A motor's terminal box is screwed over a window in the housing and has to keep out rain and hose water. From the window's centre, the window is 44 x 26 mm in a flat pad 40 mm wide that runs on past the box at both ends. The box is 68 x 40 mm outside and its cavity 52 x 30 mm, with two M4 screws 30 mm either side of the centre along its length. Bolted up, 0.8 mm remains between box and pad. Leads pass through the window, and fitters open the joint for repairs. The yearly need is 400.

The joint closes to 0.8 mm, so 1 mm rubber sheet is squeezed by a fifth. That seals against a milled face without the rubber creeping out.

The screws are the weak places. The box's end walls leave only 1.75 mm of land either side of each 4.5 mm hole, and a rubber strip that narrow tears when the joint is opened. I let the gasket run 1.5 mm past the box at both ends, where the pad continues, and 1.5 mm into the cavity. That leaves 3.25 mm of rubber on both sides of each hole.

The outline is therefore 71 x 40 mm with an opening of 49 x 30 mm, which still clears the window all round and keeps the rubber off the leads. The corners are rounded, 2 mm outside and 4 mm inside. It is laser cut from sheet, so it needs no die.

The model, in CadQuery:

```python
"""Terminal box gasket."""

import cadquery as cq

SIDES = (-1, 1)
CLEAR = {3: 3.4, 4: 4.5, 5: 5.5, 6: 6.6, 8: 9, 10: 11}  # clearance holes
PAD_WS = (24, 40)
TERMINAL_BOX = (68, PAD_WS[1], 32)
TERMINAL_ROOM = (52, 30, 29)
TERMINAL_GASKET_T = 1
TERMINAL_SCREW_AT = 30
TERMINAL_SCREWS = [(s * TERMINAL_SCREW_AT, 0) for s in SIDES]

room = (
    cq.Workplane("XY")
    .rect(TERMINAL_ROOM[0] - 3, TERMINAL_ROOM[1])
    .extrude(TERMINAL_GASKET_T)
    .edges("|Z")
    .fillet(4)
)

gasket = (
    cq.Workplane("XY")
    .rect(TERMINAL_BOX[0] + 3, TERMINAL_BOX[1])
    .extrude(TERMINAL_GASKET_T)
    .edges("|Z")
    .fillet(2)
    .cut(room)
    .faces(">Z")
    .workplane(origin=(0, 0, TERMINAL_GASKET_T))
    .pushPoints(TERMINAL_SCREWS)
    .hole(CLEAR[4])
)

result = gasket
```
